- Covers a drone's hub, batteries and electronics against dust and splashed grass. Ten a year.
- Datum: the hub's centre at the height of the arm tubes' axes; y runs fore and aft.
- Eight 22 mm arm tubes leave at 45° steps, the first along y. The cover comes off upward with the arms in place.
- Two packs, 145 mm across and 49 mm along y, are centred at y ±100, with their tops at 115 mm.
- A satellite receiver, 50 mm in diameter, is at y −48, with its top at 131 mm.
- Socket plates reach out to y ±149. A hand must reach the plugs from below.
- Four fixing lugs at x ±107, y ±62, between 5 and 15 mm below datum, are cemented to its inside.
- Propeller tips pass 378 mm from the centre.
- It must pass 2.4 GHz and satellite signals.

A light shell that passes radio waves and takes cement points to ABS. At ten a year one raised tool for vacuum forming is enough.

The shell is 240 × 368 mm at the rim and 159 mm tall, with a 1.25 mm wall. Its top is at 136 mm, which leaves 3.7 mm over the receiver. The rim lies 23 mm below the arms' axes, so the skirt reaches past the lugs. Underneath it is open, and at each end a hand can reach the plugs.

Forming shapes the rest. The sides have 7° of draft so that the shell leaves the tool, and the 33 mm top edge and 52 mm upright corners spare the sheet from thinning at sharp bends.

Eight notches are routed up from the rim, 26 mm wide and round at the top. They let the canopy drop over the arms with a 2 mm gap round each tube.

The part in CadQuery (millimetres):

```python
"""Canopy."""

import math
import cadquery as cq

ARMS = 8
SECTOR = 360 / ARMS
CANOPY_W, CANOPY_L, CANOPY_RIM, CANOPY_TOP = 240, 368, -23, 136
CANOPY_SIDE_R, CANOPY_CORNER, CANOPY_EDGE, CANOPY_DRAFT, CANOPY_WALL = 1800, 52, 33, 7, 1.25
NOTCH_W = 26
SLOPE = math.tan(math.radians(CANOPY_DRAFT))


def canopy_body(wall=0, below=0):
    """The solid under the canopy's skin, or under a face `wall` inside it, carried on `below` the rim."""
    inset = wall * math.hypot(1, SLOPE) - below * SLOPE
    side_r = CANOPY_SIDE_R - inset
    side_x = CANOPY_W / 2 - inset
    end_y = CANOPY_L / 2 - inset

    # The corner arcs touch the straight ends at corner_x and the bowed sides at (tan_x, tan_y)
    side_center = CANOPY_SIDE_R - CANOPY_W / 2
    corner_y = CANOPY_L / 2 - CANOPY_CORNER
    reach = CANOPY_SIDE_R - CANOPY_CORNER
    corner_x = math.sqrt(reach**2 - corner_y**2) - side_center
    tan_x = (corner_x + side_center) * side_r / reach - side_center
    tan_y = corner_y * side_r / reach

    return (
        cq.Workplane("XY", origin=(0, 0, CANOPY_RIM - below))
        .moveTo(-corner_x, -end_y)
        .lineTo(corner_x, -end_y)
        .tangentArcPoint((tan_x, -tan_y), relative=False)
        .threePointArc((side_x, 0), (tan_x, tan_y))
        .tangentArcPoint((corner_x, end_y), relative=False)
        .lineTo(-corner_x, end_y)
        .tangentArcPoint((-tan_x, tan_y), relative=False)
        .threePointArc((-side_x, 0), (-tan_x, -tan_y))
        .tangentArcPoint((-corner_x, -end_y), relative=False)
        .close()
        .extrude(CANOPY_TOP - wall - CANOPY_RIM + below, taper=CANOPY_DRAFT)
        .faces(">Z")
        .edges()
        .fillet(CANOPY_EDGE - wall)
    )


canopy = canopy_body().cut(canopy_body(CANOPY_WALL, 1))

notch = (
    cq.Workplane("YZ")
    .center(0, CANOPY_RIM)
    .slot2D(-2 * CANOPY_RIM + NOTCH_W, NOTCH_W, 90)
    .extrude(CANOPY_L, both=True)
)
for k in range(ARMS // 2):
    canopy = canopy.cut(notch.rotate((0, 0, 0), (0, 0, 1), k * SECTOR))

result = canopy
```
